Twenty drives, 15 kg, ride in a drawer that rolls 610 mm out of a storage unit. Needed: its left side and floor.

In mm: x from the drawer's middle, y back from the rack's face, z from the unit's underside.
- Slides: faces at x ±61.6, z 25 to 60; left one's M4 holes at y 80, 265, 520, z 42.5.
- Right wall: outer face x 61.6; joints z 19, y 25 and every 110 to 575.
- Six cross walls, which carry the drives: joints on the left at the same y, z 19 and 158.
- Board: underside z 7.8; fixings x −38.55 and 19.45, y 52.3 and every 110 to 492.3; also x −4 and 47.5, y 610.
- Front panel: back at y 3.2; joints x −53.8, z 12, 145.
- Bay: floor z 2.7, roof z 173.6, left wall x −71.2, collars down to z 172.5 at x −64.7, their screws to z 172; floor rivets' ends up to z 4.7 at the same x. In the leftmost bay the left wall ends by y 500; behind it the case's side is at x −78.7, except for a handle cup that stands in to x −71.2 at z 88 to 156.
- The next drawer's lock tip reaches x −69.6, z 97 to 109.
- No air may bypass along the left slide.
- 4,500 yearly.

The cross walls carry the drives, and their screws pass the weight to both sides and so to the slides; the floor bears only the board. Side and floor are one bent sheet, which saves a joint along the corner: 1.2 mm galvanised steel, turret punched.

The floor runs at z 3.8, 1.1 mm above the bay's floor, and turns up outside the right wall as a screwed flange. That flange ends at z 23.8, 1.2 mm below the slide. Twelve 4.2 mm holes take standoffs that lift the board to z 7.8. Screws for the cross walls and the right wall are countersunk to keep the slides' lanes smooth; pan heads, 2.4 mm high, would find room there too. Two tabs at the front take the panel's rivets.

Air would take the open lane beside the drives. Two baffles at the rear, above and below the slide, reach x −70.2, 1 mm from the bay's wall. The upper one stops at z 171, under the collars, and has a notch to pass the next drawer's lock tip when this drawer comes out.

By themselves the baffles only narrow the lane: they leave 1 mm at the wall, 2.6 mm under the roof, 4 mm above the slide, 2.5 mm inside it and 5.3 mm under the lower baffle, and in the leftmost bay, whose wall ends ahead of them, up to 8.5 mm at the side. Until the bays have seals, the need is missed. Foam on the drawer would drag over the collars' screws at every opening, so the bay's designer is asked for two pieces of soft foam in each bay, for the closed drawer to press on. They must be settled before this part is made.
- The upper one, glued to the bay's left wall, fills the lane from slide to roof between y 592 and 613. The upper baffle's back, at y 597.2, squeezes it by 5 mm.
- The lower one carries on from y 613 to 626, from the floor up to z 64 and from the bay's wall in to x −58.6. A hollow 4 mm deep takes the slide's rear end, at y 618, and is glued to the fixed rail. The lower baffle presses 6 mm into this piece, and the drawer's side, which ends at y 615, 2 mm; a flat piece on the rail's end would miss the side by 3 mm. Its foot, glued to the bay's floor, runs on across the whole bay, from y 613 to 620 and up to z 7, under the board. The rear edge of the drawer's floor presses 2 mm into it; otherwise air would leave the lane through the 1.1 mm under the floor.

In the leftmost bay both reach out to the case's side, the upper one round the handle cup and, at z 170, the status lights' cable, 1.5 mm thick.

The part in CadQuery (millimetres):

```python
"""Left drawer wall. The left wall is bent into the floor, whose flange is screwed to the right wall. Baffles at the rear narrow the slide's lane against the air; foam in the bay, still to be added, must shut it."""

import cadquery as cq

T_CASE = 1.5
T = 1.2
T_EAR = 2.0
HOLE = 3.2
SINK_D = 5.6
SINK_CONE = 120
CLINCH_D = 4.2
W = 447.6
H = 176
IN = W / 2 - T_CASE
FRONT = T_EAR
DIMPLE_H = 6
LINER_X = IN - DIMPLE_H - T_CASE
PITCH = (2 * LINER_X + T) / 3
SLIDE_W = 9.6
SLIDE_H = 35
SLIDE_Z = 42.5
RUNNER_HOLES = (80, 265, 520)
BAY_X, DRAWER_X = (PITCH - T) / 2, (PITCH - T) / 2 - SLIDE_W
DRAWER_Z, DRAWER_TOP, DRAWER_END = 3.8, 172.5, 618
FRONT_RIVET_Z = (12, 145)
LOCK_Z = 103
BAFFLE_Y, BAFFLE = 596, (64, DRAWER_TOP - 1.5)
DRIVE_T = 26.1
PLUG_X = 3.5 - DRIVE_T / 2
PLUG_Y = -20.68
SLOT_PITCH, ROW_PITCH, FIRST_WALL = 29, 110, 18
COLUMNS = [SLOT_PITCH * (i - 1.5) for i in range(4)]
WALLS = [FIRST_WALL + ROW_PITCH * i for i in range(6)]
ROWS = [y + ROW_PITCH / 2 for y in WALLS[:-1]]
BOARD_Z = DRAWER_Z + 4
WALL_TABS = (19, 158)

POWER_INLET = (47.5, 591)
BOARD_HOLES = [(x + PLUG_X + SLOT_PITCH / 2, y + PLUG_Y) for x in COLUMNS[::2] for y in ROWS] + [(x, 610) for x in (-4, POWER_INLET[0])]


def block(x, y, z):
    """A box between two values on each axis."""
    return (
        cq.Workplane("XY")
        .box(x[1] - x[0], y[1] - y[0], z[1] - z[0], centered=False)
        .translate((x[0], y[0], z[0]))
    )


def fold(outer, inner, tab_x, wall_y, low, high):
    """An upright sheet angle, bent square with an inside radius of one thickness."""
    middle = (low + high) / 2
    return (
        cq.Workplane("XY", origin=(0, 0, low))
        .polyline([
            outer, (tab_x, outer[1]), (tab_x, inner[1]),
            inner, (inner[0], wall_y), (outer[0], wall_y),
        ])
        .close()
        .extrude(high - low)
        .edges(cq.selectors.NearestToPointSelector((*inner, middle)))
        .fillet(T)
        .edges(cq.selectors.NearestToPointSelector((*outer, middle)))
        .fillet(2 * T)
    )


x, y, end = DRAWER_X, FRONT + T, DRAWER_END - 3

# wall, floor and flange
flange_top = WALL_TABS[0] + 4.8
body = (
    cq.Workplane("XZ", origin=(0, y + 3.2, 0))
    .polyline([
        (-x, DRAWER_TOP), (-x, DRAWER_Z), (x + T, DRAWER_Z), (x + T, flange_top),
        (x, flange_top), (x, DRAWER_Z + T), (T - x, DRAWER_Z + T), (T - x, DRAWER_TOP),
    ])
    .close()
    .extrude(-(end - y - 3.2))
    .edges("|Y").edges(">>Z[1]").fillet(T)
    .edges("|Y").edges("<Z").fillet(2 * T)
)

# front tabs, with the wall brought forward between them
for z, next_tab in zip(FRONT_RIVET_Z, (FRONT_RIVET_Z[1] - 7, DRAWER_TOP)):
    body = body.union(fold((-x, y), (T - x, y + T), 12.5 - x, y + 9, z - 5, z + 7))
    body = body.union(block((-x, T - x), (y + 0.3, y + 4), (z + 9, next_tab)))

# rear baffles
body = body.cut(block((-x - 1, x), (BAFFLE_Y - 3, end + 1), (62, H)))
for face, low, high in [(DRAWER_END, 8, SLIDE_Z - SLIDE_H / 2 - 1), (BAFFLE_Y, *BAFFLE)]:
    body = body.union(fold((T - x, face + T), (-x, face), 1 - BAY_X, face - 5, low, high))
body = body.cut(block((-BAY_X, 2.5 - BAY_X), (BAFFLE_Y - 2, BAFFLE_Y + 2), (LOCK_Z - 9, LOCK_Z + 9)))  # passes the tip of the next drawer's cam

# holes in the floor, the flange, the wall and the front tabs
body = (
    body.copyWorkplane(cq.Workplane("XY", origin=(0, 0, BOARD_Z)))
    .pushPoints(BOARD_HOLES)
    .hole(CLINCH_D, depth=BOARD_Z)
)
body = (
    body.copyWorkplane(cq.Workplane("YZ", origin=(x + T, 0, 0)))
    .pushPoints([(w + 7, WALL_TABS[0]) for w in WALLS])
    .cskHole(HOLE, SINK_D, SINK_CONE, depth=3)
)
body = (
    body.copyWorkplane(cq.Workplane("ZY", origin=(-x, 0, 0)))
    .pushPoints([(z, w + 7) for z in WALL_TABS for w in WALLS])
    .cskHole(HOLE, SINK_D, SINK_CONE, depth=3)
)
body = (
    body.copyWorkplane(cq.Workplane("ZY", origin=(-x, 0, 0)))
    .pushPoints([(SLIDE_Z, w) for w in RUNNER_HOLES])
    .hole(4.5, depth=4)
)
body = (
    body.copyWorkplane(cq.Workplane("XZ", origin=(0, FRONT, 0)))
    .pushPoints([(-53.8, z) for z in FRONT_RIVET_Z])
    .hole(HOLE, depth=4)
)

result = body
```
